This is the body of a robot cleaner's slide-out box, for 300 ml of dust, 200 ml of water and, kept dry, a 16 mm pump. From the robot's centre, rearward positive, and heights from the floor: the bay starts at 53.8, has its floor at 12, open from 100 rearward over a width of 140 mm and from 122 right across, and is 158.6 mm wide, but 155.6 between rails up to 18; the robot's back is a 168.5 mm radius, and a top plate closes the body at 57. Dirty air enters in front through a window 82 mm wide, from 23 to 37.5 high. The pump stands 64 to the left at 132, with ports at 128 and 136; a water channel plate lies below the floor and draws from the tank at (38, 136), and two electrical pads sit in the left wall at 126 and 134, 44 high. A latch pad at mid-back, 51 high, is thumbed down up to 3.5 mm while fingers pull. Suction reaches 4,000 Pa, users rinse it, and we need 50,000 yearly.

Dust, water and pump must stay apart, yet one moulding should hold all three. ABS suits that: it rinses clean and welds well.

The body is 156 mm wide at its rim and 155 at its foot, which fits between the rails. It runs from 56 mm to the robot's back, 12.2 to 57 mm high. A 1.5 mm partition behind the dust room leaves about 355 ml in front, or 340 ml once the filter hangs in it, and 250 ml behind. Its ends slant forward, which gives the tank some width at the sides. The pump's pocket has its own walls and a 3 mm drain, so a leak runs out.

Outer walls and floor are 2 mm. Suction on the floor's 57 mm span gives 0.004 × 57² / 8 = 1.6 N mm per mm, or 2.4 MPa.

At the back a niche, 30 mm wide with its floor at 47, lets the latch pad move down. Below it, fingers hook behind a lip that starts at 34.

Two nipples take the pump's hoses. The rim has a ridge 0.6 mm wide and 0.4 high that melts when the top plate is welded on. Slides form the air window and the pads' seats.

CAD program (CadQuery, mm):

```python
"""Box."""

import math
import cadquery as cq

WALL = 2
DRAFT = 0.6
SHUT_DRAFT = 3  # edges at which the halves of a mould shut on each other
CORNER, RIB_CORNER = WALL / 2, WALL / 4  # inside radii of mouldings
SIDES = (1, -1)  # left, right
RIM_R = 168.5
CONTACT_T = 0.4
MOUTH_X = 41
MOUTH_Z = (23, 37.5)
BOX_X = 78
BOX_Y = 56
BOX_FOOT = 12.2
BOX_RIM = 57
DUST_Y = 115.2
DUST_CHAMFER = (23, 11.5)
PUMP_AT = (64, 132)
PUMP_PORT = 4
STRAINER_X = 38
PAD_X, PAD_YS, PAD_Z, PUMP_PAD = BOX_X - 0.15, (126, 134), 44, (10, 6, 3, 5)  # the pads lie flush in the drafted wall
NICHE_X, NICHE_Y, NICHE_FLOOR, GRIP_Z = 15, 154.5, 47, 34  # the thumb goes in over the floor, the fingers behind the lip under it
WELD_W, WELD_H = 0.6, 0.4  # energy directors


def polygon(*points, r=0):
    sketch = cq.Sketch().polygon([*points, points[0]])
    return sketch.vertices().fillet(r).reset() if r else sketch


def rect(x0, x1, y0, y1, r=0):
    return polygon((x0, y0), (x1, y0), (x1, y1), (x0, y1), r=r)


def grown(sketch, grow):
    (face,) = list(sketch)
    return cq.Sketch().face(face.outerWire().offset2D(grow)[0])


def softened(sketch, r, corners):
    """The sketch with its sharp corners rounded."""
    for x, y in corners:
        sketch.reset().vertices(cq.selectors.NearestToPointSelector((x, y, 0))).fillet(r)
    return sketch.reset()


def prism(sketch, z0, z1, draft=DRAFT):
    """The sketch, at its size at z0, extruded to z1; the walls lean in by the draft."""
    return cq.Workplane("XY", origin=(0, 0, z0)).placeSketch(sketch).extrude(z1 - z0, taper=draft)


def basin(sketch, z0, z1, r=CORNER, draft=DRAFT):
    """A hollow that opens at z0; its floor at z1 meets its walls in a radius."""
    return prism(sketch, z0, z1, draft).faces(">Z" if z1 > z0 else "<Z").edges().fillet(r)


def box_outline(grow=0):
    sketch = rect(-BOX_X - grow, BOX_X + grow, BOX_Y - grow, 200).circle(RIM_R + grow, mode="i")
    return sketch.vertices().fillet(3 + grow).reset()


def niche(grow=0):
    return rect(-NICHE_X - grow, NICHE_X + grow, NICHE_Y - grow, 200, 3 + grow)


def grip_outline():
    sketch = niche(0.4).circle(RIM_R - WALL, mode="i")
    return sketch.vertices(">Y").fillet(1.5).reset()


def dust_outline():
    x, front, (across, along) = BOX_X - WALL, BOX_Y + WALL, DUST_CHAMFER
    return polygon((-x, front), (x, front), (x, DUST_Y - along), (x - across, DUST_Y), (across - x, DUST_Y), (-x, DUST_Y - along), r=4)


def pump_ports():
    return [(PUMP_AT[0], PUMP_AT[1] + s * PUMP_PORT) for s in (-1, 1)]


def wet_rooms():
    """The tank, and the pump's dry pocket in it."""
    (x, y), side = PUMP_AT, BOX_X - WALL
    corner, back = side - DUST_CHAMFER[0] + 0.4, DUST_Y + 1.5
    partition = [(corner, back), (corner + 2 * DUST_CHAMFER[0], back - 2 * DUST_CHAMFER[1]), (100, 200)]
    tank = (
        box_outline(-WALL)
        .face(niche(WALL), mode="s")
        .polygon([*partition, *[(-a, b) for a, b in partition[::-1]], partition[0]], mode="i")
        .face(rect(x - 11.5, 100, y - 11.5, y + 11.5, 4.5), mode="s")
    )
    chamfer_end = back - (side - corner) * DUST_CHAMFER[1] / DUST_CHAMFER[0]
    niche_end = math.sqrt((RIM_R - WALL) ** 2 - (NICHE_X + WALL) ** 2)
    corners = [(s * a, b) for s in SIDES for a, b in ((corner, back), (side, chamfer_end), (NICHE_X + WALL, niche_end))]
    tank = softened(tank, 1.6, corners + [(side, y - 11.5), (side, y + 11.5)])

    cell = rect(x - 10, side, y - 10, y + 10)
    cell = cell.vertices("<X").fillet(3).reset().vertices(">X").fillet(1.6).reset()
    return [tank, cell]


def weld_ridge(rooms):
    """An energy director, drawn as moulded: it melts into the piece above."""
    margin, lean, top = (1.5 - WELD_W) / 2, WELD_H * math.tan(math.radians(30)), BOX_RIM + WELD_H
    ridge = prism(box_outline(margin + WELD_W - WALL), BOX_RIM, top, 30)
    for hole in [niche(WALL - WELD_W - margin + lean), *[grown(room, margin + lean) for room in rooms]]:
        ridge = ridge.cut(prism(hole, top, BOX_RIM, 30))
    return ridge


def box_inlet():
    return (
        cq.Workplane("XZ", origin=(0, BOX_Y, 0))
        .center(0, sum(MOUTH_Z) / 2)
        .rect(2 * MOUTH_X, MOUTH_Z[1] - MOUTH_Z[0])
        .extrude(-3)
        .edges("|Y")
        .fillet(2)
    )


def pad_slots():
    """The recess of each pad, and the slots of its legs."""
    span, width, leg, _ = PUMP_PAD
    inner, outer = span / 2 - CONTACT_T - 0.15, span / 2 + 0.7
    plane = cq.Plane(origin=(PAD_X + 1, 0, PAD_Z), xDir=(0, 0, 1), normal=(-1, 0, 0))
    recesses = cq.Workplane(plane).pushPoints([(0, y) for y in PAD_YS]).rect(span + 1.4, width + 0.2).extrude(1 + CONTACT_T)
    legs = (
        cq.Workplane(plane)
        .pushPoints([(s * (inner + outer) / 2, y) for y in PAD_YS for s in SIDES])
        .rect(outer - inner, leg + 0.2)
        .extrude(1 + 3.2)
    )
    return recesses.union(legs)


floor, (x, y), rooms = BOX_FOOT + WALL, PUMP_AT, [dust_outline(), *wet_rooms()]

box = prism(box_outline(), BOX_RIM, BOX_FOOT)
for room in rooms:
    box = box.cut(basin(room, BOX_RIM, floor))
box = box.cut(basin(niche(), BOX_RIM, NICHE_FLOOR, draft=SHUT_DRAFT))
box = box.cut(basin(grip_outline(), BOX_FOOT, NICHE_FLOOR - WALL))  # finger grip
box = box.cut(prism(niche(0.4), BOX_FOOT, GRIP_Z))
box = box.union(weld_ridge(rooms))

# nipples
nipples = cq.Workplane("XY", origin=(0, 0, floor - 1)).pushPoints(pump_ports()).circle(3.3 / 2).extrude(6, taper=DRAFT)
box = (
    box.union(nipples)
    .edges(cq.selectors.BoxSelector((x - 1, y - PUMP_PORT - 1, floor - 0.1), (x + 1, y + PUMP_PORT + 1, floor + 0.1)))
    .fillet(RIB_CORNER)
)
foot = cq.Workplane("XY", origin=(0, 0, BOX_FOOT))
box = box.cut(foot.pushPoints(pump_ports()).circle(1.6 / 2).extrude(WALL + 5, taper=0.55))
box = box.cut(foot.pushPoints([(STRAINER_X, y + PUMP_PORT)]).circle(4 / 2).extrude(WALL))
box = box.cut(foot.pushPoints([(x + 9, y)]).circle(3 / 2).extrude(WALL))  # drains the pump's pocket

box = box.cut(box_inlet()).cut(pad_slots())

result = box
```
